- Keeps an actuator's rod end in its place along a pin, on the linkage that lifts a mower's deck.
- The pin is 8 mm across and is held at both ends.
- Along the pin, from the inner face of the outer plate: the rod end should lie from 11 to 25 mm, and the face of a clevis stands at 37.5 mm. One spacer goes on each side of the rod end.
- The rod end has flat sides 14.3 mm high, centred on the pin.
- The rod pushes with 1,500 N across the pin. The spacers see only light side forces, but the rod end must still swing freely.
- Outdoors and wet. 1,600 a year.

The two gaps differ, 11 mm and 12.5 mm, but two nearly equal spacers would get mixed up at the bench. I use one length for both places: 10.8 mm, set by the smaller gap. The rod end can then wander 1.9 mm in all, which keeps it near its place and never pinches it.

The outside is 14 mm, so the ring bears on the whole height of the rod end's flat without standing past it. The bore is 8.2 mm, an easy slide on the pin, and leaves a 2.9 mm wall.

Nothing here needs strength, so S235 bar will do, turned, parted off and zinc-plated. A 0.3 mm chamfer on the outer edges removes the burr.

CAD program (OpenSCAD, mm):

```openscad
// Eye spacer.

$fn = 96;

eps = 0.01;

SMALL_EDGE = 0.3;
PIN_HOLE = 8.2;
EYE_SPACER_D = 14;
EYE_SPACER_L = 10.8;

// A cylinder from z0 to z1, with its rims chamfered by edge.
module disc(d, z0, z1, edge = 0) {
    r = d / 2;
    rotate_extrude()
        polygon(edge > 0
            ? [[0, z0], [r - edge, z0], [r, z0 + edge],
               [r, z1 - edge], [r - edge, z1], [0, z1]]
            : [[0, z0], [r, z0], [r, z1], [0, z1]]);
}

bore = PIN_HOLE;
d = EYE_SPACER_D;
length = EYE_SPACER_L;
edge = SMALL_EDGE;

difference() {
    disc(d, 0, length, edge);
    disc(bore, -eps, length + eps);
}
```
